Job: carry the push of an air-driven rack, inside a body, to a gripper finger above it. Take the middle of the seat under the finger as datum, +X outward along the stroke, Z up.

- Finger: 37 mm long, M2.5 threads at X ±9, a 3 mm roller at X 0 standing 2.3 mm down.
- Past its own finger the part runs under another one, whose foot is also at Z 0.
- Channel: free from Y -4 to 4, floor at Z -4.
- The rack has a notch across it, 4 mm wide, at X -35.7, with its floor at Z -9.2. It is reached through a 5 mm wide slot in the floor, centred at Y -0.8.
- With the finger open, this slot ends at X -71.7 and should stay covered.
- Load: 281 N along X, both ways, at 60 cycles a minute.
- 6,000 a year, indoors.

The part is a long thin strip with a peg at right angles. Investment casting makes both in one piece, with no joint at the loaded corner. Stainless 420 is then hardened to 42 HRC and ground on the top, the pin hole and the peg.

The strip is 6.8 wide and 3.4 thick, which leaves 0.6 mm to the channel's sides and floor. Past the seat its top drops 0.4 mm to clear the other finger. It ends at X -73.7, 2 mm beyond the slot.

The peg is 3.95 mm along the stroke in the 4 mm notch, and stops 0.4 mm above its floor. R1.5 fillets blend it into the strip. The free length bears 281 × 6.4 / 10.2 + 14 = 190 MPa, plus 10 MPa from the peg's sideways offset.

The pin locates the plate, and two screws in close 2.6 mm holes limit its turn to about 0.3°. It is set parallel before they are tightened.

The part in CadQuery (millimetres):

```python
"""Joint plate. Its origin is the middle of the seat that bears on the finger."""

import cadquery as cq

MOUTH = 0.2  # chamfer at tapped and reamed mouths
TRAVEL = 32  # of each finger
PIN_D = 3
FINGER_L = 37
FINGER_Z = 24
PLATE_T = 1.2
FINGER_X = FINGER_L / 2 + PLATE_T
JOINT_W, JOINT_Y, JOINT_TIP_X, JOINT_R = 6.8, 10, -54, 0.5
JOINT_T, JOINT_STEP, JOINT_SEAT_L = 3.4, 0.4, 36
PEG_W, PEG_PLAY, PEG_Y, PEG_END_Z = 4, 0.05, 10.8, 15.2  # square, in a notch across the rack: it passes on no side load
PEG_ROOT_R, PEG_LEAD = 1.5, 0.5  # root and plate bear 220 MPa at most, with both cylinders on one finger at 7 bar
JOINT_SCREW_X = 9
JOINT_HOLE_D, JOINT_SINK_D, JOINT_SINK = 2.6, 5, 1.6
JOINT_PIN_SEAT = 2.3
JOINT_VENT_D = 2
RACK_X = -TRAVEL / 2
PEG_AT, PEG_L = (RACK_X - FINGER_X, JOINT_Y - PEG_Y), FINGER_Z - JOINT_T - PEG_END_Z


def joint_blank():
    """The plate and its peg."""
    tip, heel = JOINT_TIP_X - FINGER_X, JOINT_SEAT_L / 2
    plate = (
        cq.Workplane("XY", origin=((tip + heel) / 2, 0, -JOINT_T))
        .box(heel - tip, JOINT_W, JOINT_T, centered=(True, True, False))
        .edges("|Z")
        .fillet(JOINT_R)
    )
    # clears the other finger, and the thin plates screwed to both fingers' ends
    step = cq.Workplane("XY", origin=(-heel + tip, 0, -JOINT_STEP)).box(
        -tip, JOINT_W, JOINT_T, centered=(False, True, False)
    )
    flank, root = (PEG_W - PEG_PLAY) / 2, PEG_ROOT_R
    peg = (
        cq.Workplane("XZ", origin=(*PEG_AT, -JOINT_T))
        .moveTo(0, -PEG_L)
        .lineTo(flank, -PEG_L)
        .lineTo(flank, -root)
        .tangentArcPoint((root, root))
        .lineTo(0, 0)
        .mirrorY()
        .extrude(PEG_W / 2, both=True)
    )
    return plate.cut(step).union(peg)


joint = joint_blank().faces("<Z").edges("|Y").chamfer(PEG_LEAD)

# screws, from below
underside = cq.Workplane(cq.Plane((0, 0, -JOINT_T), (1, 0, 0), (0, 0, -1)))
joint = (
    joint.copyWorkplane(underside)
    .pushPoints([(-JOINT_SCREW_X, 0), (JOINT_SCREW_X, 0)])
    .cboreHole(JOINT_HOLE_D, JOINT_SINK_D, JOINT_SINK)
)

# pin seat and its vent, from above
joint = (
    joint.copyWorkplane(cq.Workplane("XY"))
    .pushPoints([(0, 0)])
    .cboreHole(JOINT_VENT_D, PIN_D, JOINT_PIN_SEAT)
    .faces(">Z")
    .edges("%CIRCLE")
    .edges(cq.selectors.NearestToPointSelector((0, 0, 0)))
    .chamfer(MOUTH)
)

result = joint
```
